Please design the focus ring of a 200 mm plasma etcher, 400 a year. Heights are from the insulating ring's top, which carries it.

- Insulating ring: 206 mm bore, 250 mm outside.
- Aluminium chuck: 194.4 mm, one flat 93.5 mm from the axis, 15 mm corner radii. Its face is at +8.6 mm; it warms from 20 to 100 °C. Cover its side down to −11.4 mm; the space is open to −18 mm.
- Wafer: 200 × 0.725 mm, flatted or notched. It rests on the chuck alone and lands up to 0.8 mm off centre.
- Cover ring: 216 to 239.6 mm, 6.3 mm thick, lower edges broken 1 mm. It lies in your ring, level with its top, which is within 0.3 mm of the wafer's face.

The ring sees fluorocarbon plasma at up to 200 °C, must insulate and shed no metals. It is lowered by hand.

Plasma, purity and insulation point to fused quartz. It hardly expands, so the growing chuck sets the bore: 195 mm leaves 0.24 mm of play at 100 °C. Only a 3.7 mm band fits that closely. Below it the bore opens at 3° a side, so that a tilted ring does not bind. A flat at 93.8 mm keys the ring to the chuck.

The pocket is round, 201.4 mm across, because a notched wafer would not fit one with a flat. Its ledge is at +8.4 mm, 0.2 mm under the wafer, and a 45° lead-in catches wafers that land off centre. The top is at +9.5 mm, 0.175 mm over the wafer's face.

A channel from 215 to 240.6 mm, 6.3 mm deep, takes the cover ring. The floor and rim round it are 3.2 mm thick. The sleeve hangs to −15.9 mm, 1.5 mm clear of the insulating ring.

The blank is hot-formed, annealed and diamond-ground.

CAD program (CadQuery, mm):

```python
"""Focus ring, drawn upside down: z = 0 is its top as fitted, and z runs downward.

The insulating ring's top, from which the brief gives heights, is at z = 9.5.
"""

from math import radians, sqrt, tan
import cadquery as cq

BORE_D = 195  # on an aluminium chuck of 194.4 at most: 0.6 of play cold, 0.22 when 85 K warmer
BORE_FLAT = 93.8  # from the axis; keys the ring to the chuck
FLAT_BLEND = 15  # radius at both ends of the flat
BORE_DEPTH = 5  # only this short band centres on the chuck
BORE_TAPER = 3  # degrees a side from there on, so that a tilted ring slides home and doesn't wedge
POCKET_D = 201.4  # 0.7 a side round the SEMI M1 wafer
POCKET_DEPTH = 1.1  # the ledge runs under the wafer's overhang; the land stands 0.18 over its face
POCKET_LEAD = 0.6  # guides in a wafer that comes down off centre
LAND_D = 215  # the lapped land carries the wafer's plane on past its edge
HEIGHT = 25.4
SLEEVE_D = 203  # hangs free between chuck and insulating ring, 1.5 clear of the latter
OUTER_D = 247
SEAT_Z = 9.5  # the flange's back rests on the insulating ring, the ledge 0.1 to 0.3 under the chuck's face
WALL = 3.2  # of flange and rim
CHAMFER = 0.5
RIM_CHAMFER = 1
LEDGE_BREAK = 0.2  # chamfer at the ledge's edge, and radius at its root
ROOT_R = 0.8
RELIEF = (HEIGHT - BORE_DEPTH) * tan(radians(BORE_TAPER))  # at the sleeve's mouth
CHANNEL_D = OUTER_D - 2 * WALL
CHANNEL_DEPTH = SEAT_Z - WALL


def bore_outline(plane, grow=0):
    """The bore's circle with one blended flat on its +Y side, grown evenly all round."""
    radius = BORE_D / 2 + grow
    flat = BORE_FLAT + grow
    # Centre of the blend, and where the blend meets the circle
    reach = BORE_D / 2 - FLAT_BLEND
    cy = BORE_FLAT - FLAT_BLEND
    cx = sqrt(reach**2 - cy**2)
    x, y = cx * radius / reach, cy * radius / reach
    return (
        cq.Workplane(plane)
        .moveTo(cx, flat)
        .lineTo(-cx, flat)
        .tangentArcPoint((-x, y), relative=False)
        .threePointArc((0, -radius), (x, y))
        .tangentArcPoint((cx, flat), relative=False)
        .close()
    )


# Flange and sleeve
sleeve = (
    cq.Workplane("XY", origin=(0, 0, SEAT_Z))
    .circle(SLEEVE_D / 2)
    .extrude(HEIGHT - SEAT_Z)
)
ring = (
    cq.Workplane("XY")
    .circle(OUTER_D / 2)
    .extrude(SEAT_Z)
    .edges(">Z")
    .chamfer(RIM_CHAMFER)
    .union(sleeve)
)
ring = (
    ring.faces("|Z")
    .faces(">Z[-2]")
    .edges(cq.selectors.RadiusNthSelector(0))
    .fillet(ROOT_R)
)

# Channel
channel = (
    cq.Workplane("XY")
    .circle(CHANNEL_D / 2)
    .circle(LAND_D / 2)
    .extrude(CHANNEL_DEPTH)
    .edges(">Z")
    .fillet(ROOT_R)
)
ring = ring.cut(channel)

# Taper in the sleeve
mouth_plane = cq.Plane(origin=(0, 0, HEIGHT), xDir=(-1, 0, 0), normal=(0, 0, -1))
ring = ring.cut(
    bore_outline(mouth_plane, RELIEF).extrude(HEIGHT - BORE_DEPTH, taper=BORE_TAPER)
)

# Edges of land, rim and sleeve, against chipping
ring = ring.edges("<Z or >Z").chamfer(CHAMFER)

# Wafer pocket
pocket = (
    cq.Workplane("XY")
    .circle(POCKET_D / 2)
    .extrude(POCKET_DEPTH)
    .edges(">Z")
    .fillet(LEDGE_BREAK)
)
ring = (
    ring.cut(pocket)
    .faces("<Z")
    .edges(cq.selectors.RadiusNthSelector(0))
    .chamfer(POCKET_LEAD)
)

# Bore
ledge_edge = cq.selectors.BoxSelector(
    (-BORE_D / 2 - 1, -BORE_D / 2 - 1, POCKET_DEPTH - 0.1),
    (BORE_D / 2 + 1, BORE_D / 2 + 1, POCKET_DEPTH + 0.1),
    boundingbox=True,
)
ring = (
    ring.cut(bore_outline("XY").extrude(BORE_DEPTH))
    .edges(ledge_edge)
    .chamfer(LEDGE_BREAK)
)

result = ring
```
